- Use: the bottom member of a cabinet's side, between the front and back posts. The side panel stands on it, and a skirting is fixed to it.
- Zero height is the foot of the posts, and depths are from the cabinet's outer side face.
- The posts are 250 apart. Each has a round-ended mortise 8 wide and 26 deep, 36 to 80 up, centred 12.5 in.
- The panel's lower shoulder is 90 up. Below it hangs a tongue 7.8 thick and 9 high, also centred 12.5 in.
- The skirting, 20 thick, covers the outside from 0 to 70 up and must be held without marks on its face.
- The cabinet's bottom board, 9 thick, meets the inner face 71 to 80 up, 25 in.
- Load: 300 N from the shelves, through the panel.
- The floor is damp-mopped.
- Two per cabinet, 600 a year.

With 300 N spread over 250, the 50 of height below the groove sees 300 x 250 / 8 / 10,400 = 0.9 MPa. Strength is no issue, so the neighbours set the shape.

The rail is 60 high and 25 thick. Its upper edge meets the panel's shoulder and has a groove 8 wide and 10 deep for the tongue. Its lower edge is 30 above the posts' feet, clear of mop water. It is mahogany rather than MDF for the same reason.

Two countersunk holes of 4.5, 150 apart, go through from the inner face, so the skirting is screwed on from behind. They sit 12 above the lower edge, which is below the bottom board and behind the skirting.

The tenons are 43.8 high and 25 long, routed with round edges to fill the mortises, and chamfered by 1.5 to start them.

CAD program (CadQuery, mm):

```python
"""Lower side rail: x runs along it, y inward from its outer face and z up from its lower edge.

The heights in the constants are from the floor, which is 5 below the posts' feet.
"""

import cadquery as cq

DEPTH = 350
POST = 50
STOCK = 25  # thickness of rails and doors
SILL, OPENING_H, MIDDLE_H, HEAD_H = 85, 535, 40, 100
SIDE_W = DEPTH - 2 * POST
DECK_Z = SILL + OPENING_H + MIDDLE_H
EAVES = DECK_Z + OPENING_H + HEAD_H
BOTTOM_RAIL = (35, SILL)  # its lower edge is behind the plinth
HEAD_RAIL = (EAVES - HEAD_H, EAVES)
LOWER_BACK_RAIL = (55, 115)
UPPER_BACK_RAIL = (EAVES - 50, EAVES)
LOWER_SIDE_RAIL = (BOTTOM_RAIL[0], 95)
UPPER_SIDE_RAIL = HEAD_RAIL
PANEL_EDGES = (LOWER_BACK_RAIL[1], UPPER_BACK_RAIL[0], LOWER_SIDE_RAIL[1], UPPER_SIDE_RAIL[0])
JOINT, FIT = 8, 0.2  # width of mortises and grooves; room for glue
LEAD = 1.5  # chamfer that starts a tenon, a tongue or a board into its seat
TENON = 25
SHOULDER, END_SHOULDER = 6, 12  # beside a tenon; more where the mortise is near an end
GROOVE = 10
CLEAR_4, SINK_4 = 4.5, 8
PLINTH_SCREW_Z = 47
SIDE_SCREWS = (-75, 75)


def tenon_span(rail):
    """The heights of the centres of a tenon's round edges, and so of its mortise's round ends."""
    under, over = (GROOVE if z in PANEL_EDGES else END_SHOULDER if z == EAVES else SHOULDER for z in rail)
    return rail[0] + under + JOINT / 2, rail[1] - over - JOINT / 2


def tenons(length, low, high):
    """Both tenons of a rail, round-edged so that they fill their mortises; length: between the shoulders."""
    return (
        cq.Workplane("YZ")
        .center(STOCK / 2, (low + high) / 2)
        .slot2D(high - low + JOINT - FIT, JOINT - FIT, 90)
        .extrude(length / 2 + TENON, both=True)
        .faces("|X")
        .edges()
        .chamfer(LEAD)
    )


length = SIDE_W
span = LOWER_SIDE_RAIL
groove = LOWER_SIDE_RAIL[1]
screws = SIDE_SCREWS

low, high = span
panel_groove = cq.Workplane(origin=(0, STOCK / 2, groove - low)).box(length, JOINT, 2 * GROOVE)

result = (
    cq.Workplane()
    .box(length, STOCK, high - low, centered=(True, False, False))
    .cut(panel_groove)
    .union(tenons(length, *(z - low for z in tenon_span(span))))
    .copyWorkplane(cq.Workplane("ZX", origin=(0, STOCK, 0)))
    .pushPoints([(PLINTH_SCREW_Z - low, x) for x in screws])
    .cskHole(CLEAR_4, SINK_4, 90)
)
```
